Cartridges of sealant, 50 to 50.8 mm across and 210 to 216 mm long, sit in this part of an air-driven gun. It holds the two ends together against 1.8 kN.

1. Rear: screws into a cup, 21 mm deep, and is tightened with 2.7 kN on a flat ledge of 52 mm opening. The cartridge's rubber seat lies 1.5 mm behind that ledge.
2. Front: takes a screw cap, 19 mm deep inside. It must bed the shortest cartridge by at least 0.5 mm and hold the longest with three full turns.
3. Both cups have right-hand internal threads of 3 mm pitch, 53.9 mm minor and 55.5 mm major diameter, starting 5 mm from the bottom. Their grooves are 1.2 mm wide at the major diameter, and each flank leans 30° from square to the axis.
4. The cap is screwed on and off all day, in dust and wet.
5. 5,000 a year. Threads can't be rolled here.

Stock drawn tube, 55 × 1.8 mm, gives a 51.4 mm bore, so a 50.8 mm cartridge slides in with 0.6 mm to spare. Steel S235 stands up to a cap worked on and off in grit. It is sawn, faced, threaded and painted.

The length follows from the cartridges. At 207 mm, the shortest stands 1.5 mm beyond the front end, so the cap beds it before touching the tube. The longest stands 7.5 mm beyond, and the 11.5 mm of cup left on the tube still holds just over three turns.

Since the threads are cut, they must be shallow: 0.7 mm deep, which leaves 1.1 mm of wall. That is 181 mm², and preload and working pull together, 4.5 kN, give 25 MPa. The threads are 23 mm long at the rear and 26 mm at the front, longer than the cups are deep, so plain tube never jams in a cup's mouth.

The model, in CadQuery:

```python
"""Barrel."""

from math import radians, tan
import cadquery as cq

BARREL_D, BARREL_L = 55, 207
BARREL_WALL = 1.8  # tube to EN 10305; takes a standard cartridge, 50 or 2 inches across and 210 to 216 long
LEAD, THREAD_L, THREAD_TIP, THREAD_FLANK = 3, 26, 1.2, 30
REAR_THREAD_L = THREAD_L - LEAD
THREAD_ROOT_D = 53.6
BREAK, CHAMFER = 0.3, 0.8


def thread_groove(bottom_d, crest_d, start, end):
    """The groove of the coarse right-hand thread, turn by turn: it passes +x at z = start, and runs to end or beyond."""
    bottom, mouth = bottom_d / 2, crest_d / 2 + 0.2
    tip = THREAD_TIP / 2
    wide = tip + (mouth - bottom) * tan(radians(THREAD_FLANK))
    path = cq.Wire.makeHelix(LEAD, LEAD, bottom)
    turn = (
        cq.Workplane("XZ")
        .polyline([(bottom, -tip), (mouth, -wide), (mouth, wide), (bottom, tip)])
        .close()
        .sweep(path, isFrenet=True)
    )
    return [turn.translate((0, 0, start + k * LEAD)) for k in range(-int((start - end) // LEAD))]


def make_barrel():
    out, bore = BARREL_D / 2, BARREL_D / 2 - BARREL_WALL
    end = [(bore, BREAK), (bore + BREAK, 0), (out - CHAMFER, 0), (out, CHAMFER)]
    barrel = (
        cq.Workplane("YZ")
        .polyline(end + [(r, BARREL_L - z) for r, z in reversed(end)])
        .close()
        .revolve(360, (0, 0, 0), (0, 1, 0))
    )
    for turn in thread_groove(THREAD_ROOT_D, BARREL_D, REAR_THREAD_L % LEAD - 2 * LEAD, REAR_THREAD_L):
        barrel = barrel.cut(turn)
    for turn in thread_groove(THREAD_ROOT_D, BARREL_D, THREAD_L % LEAD - 2 * LEAD, THREAD_L):
        barrel = barrel.cut(turn.rotate((0, 0, 0), (1, 0, 0), 180).translate((0, 0, BARREL_L)))
    return barrel


result = make_barrel()
```
